On a tote lift, each hoisting chain lies in a steel comb on the back of the carriage plate, whose teeth carry the load between the chain's rollers. This piece stops the chain from leaving the comb when it whips or goes slack. Take the plate's back face and the chain's line as datum. The chain's middle runs 14.4 mm behind the plate; its links are 11.8 mm deep and its pins 17 mm long. The comb is 6 mm thick, reaches 18 mm back and is 42 mm tall. The plate has two 6 mm holes, level with the comb's middle and 14.5 mm to each side of the chain, with access from the front. The comb's flanks lie square to the chain, so little force pushes outward. Fitters remove the keeper at each chain change. Six hundred are made a year.

A cover that straddles chain and comb and screws to the plate on both sides can't be levered off by a whipping chain. The keeper is a block, 44 mm tall, 40 mm wide and 25 mm deep, with a channel along it.

The channel is 18 mm wide, 0.5 mm clear of the pins on each side, and 21 mm deep. The chain's back stands at 14.4 + 5.9 = 20.3 mm, so it can move only 0.7 mm before it touches. The rollers therefore stay in their seats. At 44 mm the keeper covers the whole comb.

The side walls are 11 mm thick to take blind M5 threads, so a fitter works two screws from the front and handles no nuts behind.

With so little force, 6061 flat bar is enough. It is sawn to length, and channel and threads are cut in one set-up.

The part in CadQuery (millimetres):

```python
"""Chain keeper, drawn lying down: z = 0 is the plate's back face, z runs back from it, and x runs up along the chain."""

import cadquery as cq

PITCH, TAP_DRILL = {3: 0.5, 4: 0.7, 5: 0.8, 6: 1, 8: 1.25, 10: 1.5}, {3: 2.5, 4: 3.3, 5: 4.2, 6: 5, 8: 6.8, 10: 8.5}
BLIND = {4: 11, 5: 12, 6: 13, 8: 14}  # depths of blind threads
CHAIN_PIN_L = 17
KEEPER, KEEPER_GAP, KEEPER_DEPTH, KEEPER_SCREWS = (44, 40, 25), CHAIN_PIN_L + 1, 21, (-14.5, 14.5)


def blind_thread(body, size, starts):
    """The tap drill runs three pitches deeper than the thread."""
    return (
        body.pushPoints(starts)
        .circle(size / 2)
        .cutBlind(BLIND[size])
        .pushPoints(starts)
        .circle(TAP_DRILL[size] / 2)
        .cutBlind(BLIND[size] + 3 * PITCH[size])
    )


long, wide, high = KEEPER
keeper = (
    cq.Workplane("XY")
    .box(long, wide, high, centered=(True, True, False))
    .cut(cq.Workplane("XY").box(long, KEEPER_GAP, KEEPER_DEPTH, centered=(True, True, False)))
)
keeper = blind_thread(keeper, 5, [(0, y) for y in KEEPER_SCREWS])

result = keeper
```
